One loose hand lever operates every spindle of a switchgear unit. Its head has to turn the spindle until a spring passes dead centre, and must then let the spindle run ahead without dragging the operator's hand along.

- Spindle end: 16 mm diameter with two flats 8 mm apart, 12 mm long, of which 11 mm stand out of the panel.
- Spindles turn 90° or 160°, in either direction. The spring takes over half-way.
- The operator may pull 250 N at 280 mm from the axis, even on a spindle that is barred.
- A flap's hinge begins 18 mm below the spindle's axis.
- The lever itself is steel tube, 20 mm outside, 2.5 mm wall, to be joined permanently to the head.
- Yearly need: 2,000. Used indoors.

A plain slot would grip the flats both ways, and the spring would throw the lever round. The head therefore has two wedge-shaped dogs in a 16.5 mm bore. Each wedge measures 95°, so the flats can turn 180 - 95 = 85° between one pair of faces and the other. The longest run after dead centre is half of 160°, which leaves 5° spare.

The pull gives 250 N x 0.28 m = 70 N m. Each dog bears on a strip about 3.2 mm wide and 11 mm long, 5.3 mm from the axis: 6.6 kN, or some 190 MPa. S355 carries that unhardened, and it welds well to the tube.

The head is turned from bar, 25 mm in diameter and 34 long, well inside the hinge's 18 mm. The dogs are broached. Behind them the bore opens to 17.5 mm, so the broach cuts only 12 mm of length. A socket 20.1 mm wide and 12 deep locates the tube for welding. Zinc plating follows.

The part in build123d (millimetres):

```python
"""Lever head."""

from functools import cache
from math import cos, radians, sin
from build123d import *

LEVER_THROW = 160
CUT = Mode.SUBTRACT


def polar(r, angle, about=(0, 0)):
    return about[0] + r * cos(radians(angle)), about[1] + r * sin(radians(angle))


def raised(sketch, z0, z1, on=Plane.XY, mode=Mode.ADD, draft=0):
    """A sketch extruded from z0 to z1 above a plane."""
    extrude(on.offset(z0) * sketch, abs(z1 - z0), dir=on.z_dir * (1 if z1 > z0 else -1), taper=draft, mode=mode)


def rounds(d, z0, z1, at=((0, 0),), on=Plane.XY, mode=Mode.ADD):
    with Locations(*(on.location * Pos(x, y, (z0 + z1) / 2) for x, y in at)):
        Cylinder(d / 2, abs(z1 - z0), mode=mode)


def holes(d, z0, z1, at=((0, 0),), on=Plane.XY):
    rounds(d, z0, z1, at, on, CUT)


def turned(*profile, mode=Mode.ADD):
    """A closed profile of (diameter, z) or (diameter, z, radius), revolved about z."""
    revolve(Plane.XZ * outline([(d / 2, *rest) for d, *rest in profile]), Axis.Z, mode=mode)


def outline(points, r=0):
    """A polygon with all corners rounded by r; a third number rounds that corner alone."""
    corners = [p[:2] for p in points]
    area = sum(a[0] * b[1] - b[0] * a[1] for a, b in zip(corners, corners[1:] + corners[:1]))
    with BuildSketch() as s:
        Polygon(*(corners if area > 0 else corners[::-1]), align=None)
        if r:
            fillet(s.vertices(), r)
        for x, y, radius in (p for p in points if len(p) > 2):
            fillet(s.vertices().sort_by_distance((x, y, 0))[0], radius)
    return s.sketch


def disc(d, at=(0, 0)):
    with BuildSketch() as s, Locations(at):
        Circle(d / 2)
    return s.sketch


TANG, TANG_LONG = 8, 12  # the two flats that the operating lever takes
HEAD_D, HEAD_LONG, HEAD_SEAT, HEAD_RELIEF = 25, 34, (20.1, 22), (17.5, TANG_LONG)
HEAD_BORE, DOG_ANGLES, LEVER_FREE = 16.5, (135, 315), LEVER_THROW / 2 + 5  # the dogs' angles from the lever's arm


@cache
def make_lever_head():
    """Its two dogs drive a spindle's tang, and let it run ahead to its stop once the spring is past dead centre."""
    apex = (TANG / 2 / cos(radians(LEVER_FREE / 2)), 0)
    dog = outline([apex] + [polar(HEAD_BORE / 2, s * (90 - LEVER_FREE / 2), apex) for s in (-1, 1)])
    opening = disc(HEAD_BORE) - [Rot(0, 0, angle) * dog for angle in DOG_ANGLES]
    with BuildPart() as p:
        turned((0, 0), (HEAD_D - 2, 0), (HEAD_D, 1), (HEAD_D, HEAD_LONG), (0, HEAD_LONG))
        holes(*HEAD_RELIEF, HEAD_LONG)
        holes(*HEAD_SEAT, HEAD_LONG)
        raised(opening, 0, TANG_LONG, mode=CUT)
    return p.part


result = make_lever_head()
```
